Design the side post of a rolling whiteboard. Two posts hold everything between the feet and the top; we need 3,000 a year.

Datum: centre of the post's lower end, z up, y front to back.
- Foot below: top face 18 x 58 mm, M8 screws at y = ±21.5 reaching 27 mm up, and an 11 mm spring pin round each, 8 mm up. A spigot 4.2 x 29 mm, 18 high, sits 4.5 mm outboard of centre.
- Whiteboard, 13.3 mm thick, z = 552 to 1,587. A rubber strip fills 2.1 mm on each side of it; its 0.6 mm barb needs something to catch on 2 mm in from the post's inner face.
- Soft panel, 17 mm thick, z = 1 to 515.
- Three rails end 8 mm inside the post's inner face. Each takes two M6 x 25 button screws, at z = 31, 56, 522, 560, 1,545 and 1,570. Bought snap-in plugs, for 12 mm holes in a 2 mm wall, cover the screws from outside.
- Cap on top at z = 1,588: two ribbed pins for 6.8 mm bores at y = ±21.5.

Loads at the foot: 55 N m front to back, 104 N m of twist. Indoor use, visible all round.

One constant section serves the panels, rails, foot and cap, so the post is a 6063-T6 extrusion, sawn to 1,588 mm, drilled, tapped and powder coated. Its outline follows the foot, 18 x 58 mm.

The groove is 17.5 mm wide: 13.3 mm of board plus two 2.1 mm strips, and 0.5 mm more than the soft panel. It is 8 mm deep and widens to 19.5 mm behind 2 mm lips, where the strips hook.

The groove's floor is 3 mm thick because the rail screws bear on it. They pass a 12 mm hole in the outer wall, which a plug then closes, and 5 mm of space behind the floor takes their heads. The floor holes are 7 mm, to take up scatter.

Two ports run the full length at the M8 tap size, 6.8 mm. They are tapped 30 mm deep at the bottom and left plain at the top for the cap. Seats 11 mm wide and 8.5 mm deep take the spring pins and leave 2 mm of wall at the post's front and back.

The model, in OpenSCAD:

```openscad
// Upright.

$fn = 96;
eps = 0.01;

HEIGHT = 1775;
M6_WIDE = 7;
M8_CORE = 6.8;
CASTOR_H = 97;
FOOT_H = 88;
DOWEL_D = 11;
DOWEL_HOLE = 8.5;
POST_W = 18;
POST_R = 4;
POST_D = 58;
WALL = 2;
GROOVE_W = 17.5;
GROOVE_D = 8;
GROOVE_LIP = 1;
GROOVE_FLOOR = 3;
LEAD_R = 1;
PORT_Y = 21.5;
PORT_WEB = 6;
PORT_TAP = 30;
KEY_HOLE = 12;
CAP_T = 2;
POST_Z = CASTOR_H + FOOT_H;
POST_TOP = HEIGHT - CAP_T;
FLOOR_X = POST_W / 2 - GROOVE_D - GROOVE_FLOOR; // back of the groove's floor, where the rail screws bear
CELL_W = FLOOR_X + POST_W / 2 - WALL;
CELL_X = FLOOR_X - CELL_W / 2;
SHELF_T = 12;
SHELF_TOP = 747;
SHELF_Z = SHELF_TOP - SHELF_T;
BOARD_TOP = POST_TOP - 1;
PANEL_Z = 186;
CLOTH_T = 1;
TOP_H = 48;
MID_H = 34;
BOTTOM_H = 60;
TONGUE_H = 16;
PORT_EDGE = 6;
PORT_PITCH = 25;
TOP_Z = BOARD_TOP - TOP_H;
MID_Z = SHELF_Z - MID_H;
BOTTOM_Z = PANEL_Z + CLOTH_T;
TOP_PORTS = [PORT_EDGE, PORT_EDGE + PORT_PITCH];
MID_PORTS = [PORT_EDGE, MID_H + TONGUE_H - PORT_EDGE];
BOTTOM_PORTS = [BOTTOM_H - PORT_EDGE - PORT_PITCH, BOTTOM_H - PORT_EDGE];
RAIL_SCREW_Z = [
    for (rail = [[BOTTOM_Z, BOTTOM_PORTS], [MID_Z, MID_PORTS], [TOP_Z, TOP_PORTS]])
        for (p = rail[1]) rail[0] + p
];
POST_L = POST_TOP - POST_Z;

// Section of a bar, centred on x, with rounded corners.
module rounded_bar(w, d, r, x = 0) {
    translate([x, 0])
        offset(r = r) offset(delta = -r)
            square([w, d], center = true);
}

// Extruded screw ports at the tap's core size, open over 60 degrees toward the middle.
module screw_ports(d) {
    for (s = [-1, 1]) {
        translate([0, s * PORT_Y]) circle(d = d);
        translate([0, s * (PORT_Y - d / 2)]) square([d / 2, d], center = true);
    }
}

module groove() {
    translate([POST_W / 2, 0]) square([2 * GROOVE_D, GROOVE_W], center = true);

    // undercut that keeps the strips in
    rounded_bar(GROOVE_D - WALL, GROOVE_W + 2 * GROOVE_LIP, 0.4, POST_W / 2 - (GROOVE_D + WALL) / 2);

    // leads the cloth in
    difference() {
        translate([POST_W / 2 - LEAD_R, -GROOVE_W / 2 - LEAD_R])
            square([LEAD_R + eps, GROOVE_W + 2 * LEAD_R]);
        for (s = [-1, 1])
            translate([POST_W / 2 - LEAD_R, s * (GROOVE_W / 2 + LEAD_R)])
                circle(r = LEAD_R);
    }
}

module cavity() {
    difference() {
        rounded_bar(POST_W - 2 * WALL, 2 * (PORT_Y - PORT_WEB), 1);
        rounded_bar(POST_W, GROOVE_W + 2 * (GROOVE_LIP + WALL), 1, FLOOR_X + POST_W / 2);
    }
    screw_ports(M8_CORE);
}

module upright() {
    difference() {
        linear_extrude(height = POST_L)
            difference() {
                rounded_bar(POST_W, POST_D, POST_R);
                groove();
                cavity();
            }

        // M8 for the foot screws, and seats for the spring pins
        for (s = [-1, 1])
            translate([0, s * PORT_Y, 0]) {
                translate([0, 0, -eps]) cylinder(d = 8, h = PORT_TAP + eps);
                rotate_extrude()
                    polygon([
                        [0, -eps],
                        [DOWEL_D / 2, -eps],
                        [DOWEL_D / 2, DOWEL_HOLE],
                        [0, DOWEL_HOLE + 0.3 * DOWEL_D]
                    ]);
            }

        // the rail screws go in through the outer wall
        for (hole = [[M6_WIDE, 1], [KEY_HOLE, -1]], z = RAIL_SCREW_Z)
            translate([CELL_X, 0, z - POST_Z])
                rotate([0, hole[1] * 90, 0])
                    cylinder(d = hole[0], h = POST_W);
    }
}

upright();
```
